A depth camera turns on top of a robot, driven by a servo under the deck. The part asked for joins the servo's horn to the camera's foot, both centred on the pan axis. The horn is 22 mm across, with four M2 threads on a 16 mm circle and a centring pilot 4 mm in diameter and 2 high. The foot measures 62 x 68 and has two M3 threads, 25 mm to each side of the axis, and a recess 24 wide and 3 deep in its underside. The horn's face lies 2.96 mm above the fixed deck. The deck has two 8 mm holes for a driver, which lie under the foot's threads when the camera looks straight ahead. On the deck stand the heads of the servo's own four M2 screws, 3.8 mm across and 2 high, two of them 17 mm from the pan axis and two 30. Camera and webcam weigh 0.7 kg, and the servo stalls at 3.7 N m. One a year, for indoor use.

The horn's screws are covered once the camera is on, so the order is fixed: plate onto horn first, then the foot, screwed on from below through the deck's two holes, with the camera straight ahead. The M2 heads are 2 mm high and lie inside a circle of 20, so they vanish in the foot's recess. The M3 button heads hang under the plate, and at 1.65 mm they clear the deck by 1.3. That is lower than the tops of the servo's screws, but they pass between these: 5.7 mm across, they sweep from 22.15 to 27.85 mm off the axis, and the servo's heads end at 18.9 and begin again at 28.1. The outer gap is narrow, but the button heads are widest close under the plate, above the servo's heads. The plate itself passes 0.96 over those.

A flat plate of 1.9 mm 5052, laser-cut, suits this. I give it the foot's own outline of 62 x 68, with corners of 8 mm, so that the foot rests on it almost all over. The centre hole of 4.1 fits the pilot and does the centring; the screw holes have play.

At stall each M2 screw pushes sideways with 3.7 / (4 x 0.008) = 116 N. On 2 x 1.9 mm of sheet that is 30 MPa.

The part in CadQuery (millimetres):

```python
"""Neck plate. Between the pan servo's horn and the camera's foot"""

import cadquery as cq

SHEET = 1.9
CLEAR = {2: 2.4, 3: 3.4}
SMALL = dict(pilot=4, pcd=16)
FORK_PLAY = 0.1

FOOT_HOLES = [(0, -25), (0, 25)]

plate = (
    cq.Workplane("XY")
    .box(62, 68, SHEET, centered=(True, True, False))
    .edges("|Z")
    .fillet(8)
    .faces(">Z")
    .workplane(origin=(0, 0, 0))
    .tag("top")
    .hole(SMALL["pilot"] + FORK_PLAY)
    .workplaneFromTagged("top")
    .polarArray(SMALL["pcd"] / 2, 45, 360, 4)
    .hole(CLEAR[2])
    .workplaneFromTagged("top")
    .pushPoints(FOOT_HOLES)
    .hole(CLEAR[3])
)

result = plate
```
